An air gripper's two jaws need fingers that pick steel bushes of 8 to 10 mm diameter out of a crowded tray, where the tip may be at most 5 mm wide, and hold them with 40 N. Each jaw offers a flat tab, 8 mm wide, 12 mm high and 4 mm thick, whose inner face stands 7.5 mm from the gripper's centre when shut and 10.5 mm when open, with two clearance holes for M2.5x8 screws at 3 and 8.5 mm from the tab's foot; the bush is gripped at least 15 mm beyond the tab's end. Hardened edges and oil wear the fingers, so they get replaced; two per gripper make 2,400 a year.

Thickness sets the grip. At 4 mm, the fingers leave 7 mm between them when shut and 13 mm when open. An 8 mm bush is therefore held before the jaws reach their end, and a 10 mm bush has 1.5 mm to spare on each side.

The finger is 30 mm long, so it reaches 18 mm past the tab. It is as wide as the tab, 8 mm, up to 14 mm, then tapers to 4 mm at the tip. Bending is highest at the tab's end: 40 N × 18 mm / 21.3 mm³ = 34 MPa, low for C45.

The two M2.5 threads go through the finger, and the screws end level with the gripping face. A 1.5 mm chamfer at the tip of that face guides the fingers over the bush.

It is milled from flat bar in two set-ups and blackened. The shape is too simple to justify a tool.

The model, in OpenSCAD:

```openscad
// Finger.

$fn = 96;

JAW = [4, 8, 12];
FINGER_L = 30;
FINGER_T = 4;
FINGER_TIP = 4;
FINGER_LEAD = 1.5;
FINGER_HOLES = [3, 8.5];
HOLE_D = 2.5;
TIP_R = 1;

// the sides lean in from the shoulder to the tip
SHOULDER = JAW[2] + 2;
LEAN = atan((JAW[1] - FINGER_TIP) / 2 / (FINGER_L - SHOULDER));
TIP_X = FINGER_TIP / 2 - TIP_R / tan((90 + LEAN) / 2);

module blank() {
    difference() {
        hull() {
            translate([-JAW[1] / 2, 0])
                square([JAW[1], SHOULDER]);
            for (x = [-TIP_X, TIP_X])
                translate([x, FINGER_L - TIP_R])
                    circle(TIP_R);
        }
        for (z = FINGER_HOLES)
            translate([0, z])
                circle(d = HOLE_D);
    }
}

difference() {
    linear_extrude(FINGER_T)
        blank();

    // lead-in on the gripping face
    translate([0, FINGER_L, FINGER_T])
        rotate([90, 0, 90])
            linear_extrude(2 * FINGER_TIP, center = true)
                circle(FINGER_LEAD, $fn = 4);
}
```
